Two bundles of robot cables, 13 and 15 mm across, rise side by side through the hollow input shaft of the base gearbox. The shaft has a 36 mm bore and turns at up to 4,000 rpm, so something must keep the cables off it. That guard hangs from the shoulder, which turns 170° each way. The shoulder offers a seat 44 mm across and 9.9 deep, open from below, with a 34 mm opening above it. Taking the mouth of that seat as the datum, the gearbox's cover lies 0.1 mm below it and turns with the shoulder. In the cover's 45 mm hole the input shaft begins 1.1 mm below the datum, and it ends 80 mm below it. A plate with a 42 mm hole lies 82 to 88 mm below; it does not turn, but slides up to 2.5 mm either way to tension the gearbox's belt. The quantity is 400 a year.

The two bundles need 28 mm side by side, and the shaft leaves 36. A bore of 30 and an outside of 34 mm give the cables 2 mm of play and the shaft 1 mm of air all round, with a 2 mm wall. Steel keeps so thin and long a wall straight and stands the rubbing of the leads, so the sleeve is turned from S235 tube and blackened.

The pipe is 84 mm long. It passes the end of the shaft by 4 mm, so no lead can touch the turning edge, and it ends inside the plate's hole with 4 mm to spare all round, or 1.5 mm on one side when the plate is slid to the end of its travel.

A flange 43.94 mm across and 10 mm thick fills the shoulder's seat and stands out of it by 0.1 mm, which leaves 1 mm to the upper end of the turning shaft. It leaves room for retaining compound, which alone holds the sleeve up, as the cover's hole is wider than the flange, and its length keeps the pipe square. The bore is chamfered at both ends, 0.5 mm below and 1 mm above, where the leads bend away.

CAD program (build123d, mm):

```python
"""J1 sleeve."""

from functools import cache
from build123d import *

LEAD = 0.5  # lead-in chamfer


def revolve_profile(profile):
    """Turns (radius, height) corners about z, in the part that is being built."""
    with BuildSketch(Plane.XZ) as section:
        Polygon(*profile, align=None)
    revolve(section.sketch, Axis.Z)


def lathe(outside, inside):
    """The section of a turned piece: both lists run from the bottom up."""
    return [*outside, *inside[::-1]]


J1_SLEEVE = (34, 30, 44, 10)  # outside, bore, and its flange's diameter and thickness
J4_SLEEVE = (20, 17, 28, 2)


def sleeve_profile(sleeve, length):
    """Its flange stands on z = 0, and the pipe hangs below."""
    (r, bore, flange), thick = (d / 2 for d in sleeve[:3]), sleeve[3]
    return [(r - LEAD, -length), (r, LEAD - length), (r, 0), (flange, 0), (flange, thick)], [(bore + LEAD, -length), (bore, LEAD - length), (bore, thick - 1), (bore + 1, thick)]


BOND = 0.06  # room for the retaining compound round a sleeve
SLEEVES = {"J1 sleeve": ((*J1_SLEEVE[:2], J1_SLEEVE[2] - BOND, J1_SLEEVE[3]), 84), "J4 sleeve": ((J4_SLEEVE[0] - BOND, *J4_SLEEVE[1:]), 90)}


@cache
def make_sleeve(name):
    with BuildPart() as part:
        revolve_profile(lathe(*sleeve_profile(*SLEEVES[name])))
    return part.part


result = make_sleeve('J1 sleeve')
```
